On top of the drone's orange float, near the bow, run two parallel rails. They hold the float down and let customers bolt or strap on their own gear, 1 kg in all across the pair, with fixings up to 5 mm. People will also lift by them: count on 135 N on one rail.

Measured from the vehicle's centre line, the rail's grip stands at x 51. Two pillars with M4 threads stand at x 40.5, 120 mm apart lengthwise, their tops 4 mm under the float's surface. A bed of that depth is sunk in the float from x 32.5 to 54.5 and is 149 mm long. Nothing but the rail itself should rise above the surface, and ropes must not catch on its ends.

Seawater, bare hands, 80 rails a year. The pillars have a metal path to the vehicle's zinc anodes, and the rail must join it through its screws. Port and starboard should be one piece.

The rail is a web standing on a foot. At 80 a year it is milled from 6061 bar; tumbling takes the edges off for bare hands before it is hard anodised. The countersinks are masked in anodising and the screws go in dry, so that bare metal leads to the zinc.

The foot is 4 mm thick and fills the bed flush. It lies on the pillars, so its two countersunk M4 screws pull against metal and the float is only held. The web stands 10.5 mm outboard of the screws. It is symmetrical about its middle, so the same piece turned round serves the other side.

The web is 6 mm thick, 12 high and 198 long, with ends sloped over 17 mm so that a rope slides off. Four windows of 30 x 5.5 mm, 39 apart, take straps or 5 mm bolts. The strip over a window is 3.25 mm high. With 135 N at its middle it sees 135 x 30 / 8 / 10.6 = 48 MPa, well under yield.

CAD program (CadQuery, mm):

```python
"""Bow rail."""

import cadquery as cq

SIDES = (1, -1)  # either way from the middle
CLEAR = {2: 2.4, 3: 3.4, 4: 4.5, 5: 5.5}
SUNK_HEAD = 2.24  # ISO 10642, times the thread
RAIL_X, RAIL_T, RAIL_H, RAIL_SLOPE = 51, 6, 12, 17
RAIL_PITCH, RAIL_WINDOW = 39, (30, 5.5)
BOW_RAIL = (-141, 198, 4, 120)
RAIL_FOOT_W, RAIL_FOOT_T, RAIL_FOOT_END = 15, 4, 14
RAIL_SCREW_X = RAIL_X - RAIL_T / 2 - RAIL_FOOT_W / 2


def mirrored(half):
    """Half an outline with its mirror image."""
    return [*half, *((-x, y) for x, y in reversed(half))]


def sunk(body, points, d, depth):
    """Clearance holes for ISO 10642 screws, down from z = 0."""
    return (
        body.copyWorkplane(cq.Workplane("XY"))
        .pushPoints(points)
        .cskHole(CLEAR[d], SUNK_HEAD * d, 90, depth)
    )


def rail(_, length, windows, pitch):
    """Runs along y and stands on z = 0, the float's surface, its foot sunk into the float on the -x side, which is inboard.

    x = 0 is the web's middle, 51 to port of the vehicle's centre line.
    """
    web = (
        cq.Workplane("YZ", origin=(-RAIL_T / 2, 0, 0))
        .polyline(mirrored([(length / 2, 0), (length / 2, 1), (length / 2 - RAIL_SLOPE, RAIL_H)]))
        .close()
        .extrude(RAIL_T)
        .edges("|X and >Z")
        .fillet(5)
    )
    openings = (
        cq.Workplane("YZ", origin=(-RAIL_T / 2, 0, RAIL_H / 2))
        .rarray(RAIL_PITCH, 1, windows, 1)
        .rect(*RAIL_WINDOW)
        .extrude(RAIL_T)
        .edges("|X")
        .fillet(2.2)
    )
    foot = cq.Workplane("XY", origin=(-RAIL_T / 2 - RAIL_FOOT_W, 0, -RAIL_FOOT_T)).box(
        RAIL_T + RAIL_FOOT_W, pitch + 2 * RAIL_FOOT_END, RAIL_FOOT_T, centered=(False, True, False)
    )
    bar = web.cut(openings).union(foot)
    return sunk(bar, [(RAIL_SCREW_X - RAIL_X, end * pitch / 2) for end in SIDES], 4, RAIL_FOOT_T)


result = rail(*BOW_RAIL)
```
